Two gear housings in a robot's neck are open at the back beside their motors. This part closes the opening against dust and fingers. Origin where the middle of the worm wheel's rim projects onto the back face; x towards the motor, y away from the switch, mm.
- Opening: x from −18 up to the motor, y ±11.5. A recess for a switch, x −4 to 4, runs up to y −20.6.
- Motor: a square body, 42 mm wide about y 0, whose near side stands at x 2; its corners are bevelled by 4 mm.
- Threads in the face: M2.5 at (−13,±17).
- The motor's thin leads, 1.5 mm thick together, enter the housing beside the motor at y 7.
- The smaller housing's back face ends at x −20 and y ±22.
- No load but a hand's touch.
- It comes off for greasing.
- 40 a year.

Nothing loads this cover, so a flat piece of 1.5 mm 5052-H32 is enough, laser-cut and anodised.

It measures 20.7 × 42 mm, and 23.5 mm across with the tip at the motor's bevel. On the left it overlaps the opening by 1 mm, which still leaves 1 mm of the smaller housing's face showing. On the right it stops at 1.7 mm, 0.3 mm short of the motor, so it lifts off while the motor stays in place. The height comes from the switch's recess, which ends at 20.6 mm; the cover reaches 21 mm.

The leads get a notch, 4.5 mm wide, in the edge beside the motor. Being open at that side, it lets the cover come away over leads that are still connected at both ends.

Beside the motor's bevelled corner a straight edge would leave a gap up to 2 mm wide into the switch's recess. So the edge follows the bevel there, 0.35 mm from it: from (1.7, −17.2) at 45° to (4.5, −20), then straight to y −21.

By itself the notch would let dust in round leads only 1.5 mm thick, and the 0.3 mm gap along the motor opens into the housing too. After anodising, a strip of 3 mm self-adhesive foam goes on the outside over notch and gap, from x −6 to the motor and from y −21 to 14. It is cut 0.5 mm too wide, so that it presses on the motor's side and bevel, and slit from that side at y 7, so that the cover still comes away over the leads.

Two 2.9 mm holes take M2.5 screws. The corners are rounded to 1.5 mm, but for the tip's, which lie under the foam.

CAD program (build123d, mm):

```python
"""Gear cover."""

from build123d import *

COVER_X, COVER_W, COVER_T, COVER_SCREWS = (-19, 1.7), 42, 1.5, [(-13, -17), (-13, 17)]
COVER_TIP = [(0, -21), (4.5, -21), (4.5, -20), (1.7, -17.2), (0, -17.2)]  # follows the motor's bevel over the switch's recess
CLEARANCE = {2: 2.4, 2.5: 2.9, 3: 3.4, 4: 4.5, 5: 5.5, 6: 6.6}
UP = (0, 0, 1)
LOW = (Align.CENTER, Align.CENTER, Align.MIN)
CUT = Mode.SUBTRACT


def on_top(points, z):
    return [Pos(x, y, z) for x, y in points]


def rod(d, z0, z1, at=((0, 0),), mode=Mode.ADD):
    with Locations(*on_top(at, z0)):
        Cylinder(d / 2, z1 - z0, align=LOW, mode=mode)


def shape(points, plane=Plane.XY):
    return Face(Wire.make_polygon([plane.from_local_coords(tuple(p)) for p in points]))


def rounded(w, h, r, at=(0, 0), plane=Plane.XY):
    with BuildSketch(plane) as outline:
        with Locations(at):
            RectangleRounded(w, h, r)
    return outline.sketch


def slots(points, length, width, angle=0, plane=Plane.XY):
    with BuildSketch(plane) as outline:
        with Locations(*points):
            SlotCenterToCenter(length, width, rotation=angle)
    return outline.sketch


with BuildPart() as cover:
    extrude(rounded(COVER_X[1] - COVER_X[0], COVER_W, 1.5, (sum(COVER_X) / 2, 0)), COVER_T)
    extrude(shape(COVER_TIP), COVER_T, dir=UP)
    extrude(slots([(COVER_X[1], 7)], 5, 4.5), COVER_T, mode=CUT)  # for the motor's leads; slit foam on the outside covers it
    rod(CLEARANCE[2.5], 0, COVER_T, COVER_SCREWS, CUT)

result = cover.part
```
